- Once the coils are on, this part closes the magnetic path across the three limbs of a mains choke.
- Datum: the centre of the middle limb's end face. The three end faces lie in one plane, each 16 mm wide and 32 mm high, at -32, 0 and +32 mm.
- A non-magnetic spacer, 1 mm thick, lies between those faces and this part.
- Two posts with M4 threads stand 9 mm beyond the end faces, at -32 and +32 mm. Their flat tops are level with the limbs' lower sides, and their threads run along the limbs' height.
- Each limb brings up to 0.61 mWb of alternating flux at 50 or 60 Hz. A rectifier follows the choke, so at the peak two limbs carry this flux at once, and together pull the part toward the limbs with about 580 N.
- A casting wall stands 18.3 mm beyond the end faces.
- Everything is cast in resin afterwards.
- Yearly need: 20,000.

This is a plain bar, because its job is to lead flux from limb to limb. Between two limbs it carries the whole flux of an outer one. At 16 mm deep and 32 mm high that is 0.61 mWb / 512 mm² = 1.2 T, the same as in the limbs. Half the depth would mean 2.4 T, and the steel would saturate.

The bar is 80 mm long, so it covers the outer limbs to their far edges. With the spacer it reaches 17 mm beyond the limbs, which leaves 1.3 mm to the casting wall. Two 4.5 mm holes at mid-depth meet the posts: 1 mm of spacer plus 8 mm makes the 9 mm asked for.

The flux alternates, so the bar is built from 64 stamped sheets of M400-50A, 0.5 mm thick, to keep eddy currents small. The sheets interlock, and impregnation bonds them so that they hum less.

The part in CadQuery (millimetres):

```python
"""Choke yoke.

X runs along the limbs, Y from limb to limb, Z up their height.
The origin is the middle of the bar's underside: 9 mm beyond the limbs' end faces and 16 mm below the brief's datum.
"""

import cadquery as cq

SIDES = (-1, 1)
M4_CLEAR = 4.5
LIMB = 16
STACK = 32
CORE_SIZE = 5 * LIMB
LIMB_PITCH = 2 * LIMB

yoke = (
    cq.Workplane("XY")
    .rect(LIMB, CORE_SIZE)
    .pushPoints([(0, s * LIMB_PITCH) for s in SIDES])
    .circle(M4_CLEAR / 2)
    .extrude(STACK)
)

result = yoke
```
